Inside a gearbox's output shaft a floating sun gear needs something hard to rest against when it drifts forward. The floor of the shaft's bore is the datum, and distances run from it towards the sun.

- Shaft: steel of about 30 HRC. A 4 mm hole, 6 mm deep, lies on the axis in the floor of a 17 mm bore.
- Sun: hardened, with a flat end 1.25 mm from the floor. It should have 0.25 mm of free play before it touches.
- Contact is light, under 5 N, because the gears are spur gears and only weight pushes the sun.
- The sun turns 450 rpm faster than the shaft.
- Greased for life, 10,000 hours, never opened.
- 1,500 a year.

The shaft is too soft to be rubbed by a hardened gear for years, so a separate button of 100Cr6 at 60 HRC takes the contact. It is turned, hardened and ground on stem and face.

The head is 1 mm thick, which leaves the 0.25 mm of play. I keep it to 6 mm across: at 450 rpm its rim then rubs at only 0.14 m/s, and the light load needs no more area.

The stem is 4.02 mm in the 4 mm hole, a press fit with nothing else to come loose. It is 4 mm long, so 2 mm of the hole stays free and the head seats before the stem bottoms. A 1 mm relief under the head gives the grinding wheel its run-out, and a 0.3 mm chamfer starts the stem in the hole.

The part in build123d (millimetres):

```python
"""Thrust button."""

from build123d import *

EDGE = 0.3  # usual chamfer
PIN_GRIP = 0.02
RELIEF_W, RELIEF = 1, 0.4  # grinding relief at a shoulder: width, and what it takes off the diameter
BUTTON_D = 6
BUTTON_T = 1
BUTTON_STEM_D = 4
BUTTON_STEM_L = 4


def half_section(*corners):
    """Sketch of a turned piece. A corner is (diameter, z) or (diameter, z, chamfer)."""
    with BuildSketch(Plane.XZ) as sketch:
        with BuildLine():
            Polyline([(d / 2, z) for d, z, *_ in corners], close=True)
        make_face()
        for d, z, size in (corner for corner in corners if len(corner) == 3):
            chamfer(sketch.vertices().sort_by_distance((d / 2, z, 0))[0], size)
    return sketch.sketch


def relief_under(seat_d, z):
    """Corners of the grinding relief under a shoulder at z."""
    return (seat_d, z - RELIEF_W), (seat_d - RELIEF, z - RELIEF_W), (seat_d - RELIEF, z)


stem = BUTTON_STEM_D + PIN_GRIP
with BuildPart() as button:
    revolve(half_section((0, -BUTTON_STEM_L), (stem, -BUTTON_STEM_L, EDGE), *relief_under(stem, 0),
                         (BUTTON_D, 0), (BUTTON_D, BUTTON_T, EDGE), (0, BUTTON_T)))

result = button.part
```
